- Two of these hold a motor's mounting plate on top of a drone's arm, one on each side of the motor.
- The arm is a round tube of 30 mm outside diameter with a 1.5 mm wall. Datum: its axis, with the motor's axis crossing it.
- The plate is 3 mm thick and 49 mm wide. Its flat underside lies 19 mm above the tube's axis. It has 3.4 mm holes 46 mm from the motor's axis along the arm and 19.5 mm to either side.
- A cap covers the tube from 52 mm outward of the motor's axis.
- The motor must be set square to the arm during assembly, then stay there.
- Full thrust is 110 N upward, shared by the pair. The motor's reaction is 4 N m about its own axis.
- Vibration, crop spray, daily rinsing.
- Yearly need: 1,600.

Each clamp sees 55 N upward and 4 / 0.092 = 43 N sideways. That is little, so the shape follows grip and easy machining. It is milled from 10 mm 6061-T6 plate, then drilled, tapped and slit.

The block is 48 mm wide and reaches 19 mm above and below the tube's axis, which leaves 4 mm of metal over the 30.05 mm bore. A 1.5 mm slit opens one side only. Both M3 screws pass freely through the upper half and thread into the lower one. The screw on the slit side draws the clamp shut, and both hold the plate, so no separate pinch screw is needed.

At 19.5 mm from the axis, each screw hole has about 2.8 mm of metal toward the bore and the same toward the outside. The lower corners carry nothing and are rounded by 10 mm. At 10 mm thick, the outer face ends at 51 mm, clear of the cap.

The model, in build123d:

```python
"""Motor clamp."""

from build123d import *

CLEAR = {3: 3.4, 4: 4.5, 5: 5.5, 6: 6.6}
LEAD_IN = 0.5
CLAMP_PLAY = 0.05
SLIT = 1.5
ARM_D = 30
MOTOR_CLAMP = (ARM_D, 48, 19, 10, 39, 10)
ON_FLOOR = (Align.CENTER, Align.CENTER, Align.MIN)


def rod(d, at, way, length, mode=Mode.ADD):
    """A cylinder from a point along a direction."""
    with Locations(Plane(at, z_dir=way)):
        Cylinder(d / 2, length, align=ON_FLOOR, mode=mode)


def hole(d, at, way, depth):
    rod(d, at, way, depth, Mode.SUBTRACT)


def lead_in(d, at, way, size=LEAD_IN):
    """The chamfer at a bore's mouth."""
    with Locations(Plane(at, z_dir=way)):
        Cone(d / 2 + size, d / 2, size, align=ON_FLOOR, mode=Mode.SUBTRACT)


def block(xs, ys, zs, mode=Mode.ADD):
    with Locations((sum(xs) / 2, sum(ys) / 2, sum(zs) / 2)):
        Box(abs(xs[1] - xs[0]), abs(ys[1] - ys[0]), abs(zs[1] - zs[0]), mode=mode)


def both(half):
    return -half, half


def tube_clamp(bore, width, flat, thick, spacing, corner_r, threaded=True):
    """A slit block on a tube along Z, with its flat toward +Y. One of the two screws through it draws the slit shut."""
    with BuildPart() as clamp:
        with BuildSketch() as outline:
            Rectangle(width, 2 * flat)
            fillet(outline.vertices().group_by(Axis.Y)[0], corner_r)
            Circle((bore + CLAMP_PLAY) / 2, mode=Mode.SUBTRACT)
        extrude(amount=thick / 2, both=True)
        for side in (1, -1):
            lead_in(bore + CLAMP_PLAY, (0, 0, side * thick / 2), (0, 0, -side))
        block((0, width), both(SLIT / 2), both(thick), Mode.SUBTRACT)
        for x in both(spacing / 2):
            hole(CLEAR[3], (x, flat, 0), (0, -1, 0), flat if threaded else 2 * flat)
            hole(3, (x, flat, 0), (0, -1, 0), 2 * flat)
    return clamp.part


result = tube_clamp(*MOTOR_CLAMP)
```
